- Two of these arms hold a track's front idler wheel and pass its load back to a tension spring.
- Datum: the idler's axle. It is clamped between the arms by an M12 screw at each end.
- Behind it, a cross piece 50 mm high joins both arms; its front face is 104 mm from the axle.
- The wheel has a radius of 97 mm, and the track wraps it at that radius.
- Sideways there are 12 mm between the wheel's bearing and the frame plate. A spacer and sliding play must share that room.
- Worst load: 9.9 kN rearward on the wheel, half to each arm.
- Mud, water and grit; the assembly slides when the track meets a stone.
- Needed: 600 a year.

Half of 9.9 kN is 4.95 kN of compression along the arm, so a flat plate will do. I use 6 mm S355, laser-cut; it takes half of the 12 mm side room and leaves the rest for the spacer and play.

The arm is 50 mm high over its whole length, to match the cross piece and give the weld its full height. Its rear edge is square, 104 mm behind the axle. At the 12.3 mm axle hole the section is (50 − 12.3) × 6 = 226 mm², which gives 22 MPa. The screw's bearing pressure would be 4,950 / (12 × 6) = 69 MPa even without clamping friction.

The front ends 22 mm beyond the axle, with corners of 20 mm radius, well inside the track's curve.

CAD program (build123d, mm):

```python
"""Fork arm."""

import math
from build123d import *

FORK_T = 6
FORK_H = 50
FORK_REACH = 104


def rounded_path(points, radii, closed=False):
    """Straights through the points, with an arc of the given radius at each corner."""
    points, turns = [Vector(p) for p in points], []
    for k, (p, r) in enumerate(zip(points, radii)):
        if r and (closed or 0 < k < len(points) - 1):
            u, v = (points[k - 1] - p).normalized(), (points[(k + 1) % len(points)] - p).normalized()
            half = math.radians(u.get_angle(v)) / 2
            turns.append((p + u * (r / math.tan(half)), p + (u + v).normalized() * (r / math.sin(half) - r), p + v * (r / math.tan(half))))
        else:
            turns.append((p,))
    edges = []
    for turn, after in zip(turns, turns[1:] + [turns[0] if closed else None]):
        if len(turn) == 3:
            edges.append(Edge.make_three_point_arc(*turn))
        if after and (after[0] - turn[-1]).length > 1e-6:
            edges.append(Edge.make_line(turn[-1], after[0]))
    return Wire(edges)


def face_up(wire):
    face = Face(wire)
    return face if face.normal_at().Z > 0 else -face


def outline(*corners):
    """A flat outline through corners (x, y) or (x, y, radius)."""
    return face_up(rounded_path([c[:2] for c in corners], [c[2] if len(c) > 2 else 0 for c in corners], closed=True))


def circles(d, points):
    """Holes in the open sketch."""
    with Locations(*points):
        Circle(d / 2, mode=Mode.SUBTRACT)


with BuildPart() as arm:
    with BuildSketch():
        add(outline((-FORK_REACH, -FORK_H / 2), (22, -FORK_H / 2, 20), (22, FORK_H / 2, 20), (-FORK_REACH, FORK_H / 2)))
        circles(12.3, [(0, 0)])
    extrude(amount=FORK_T)

result = arm.part
```
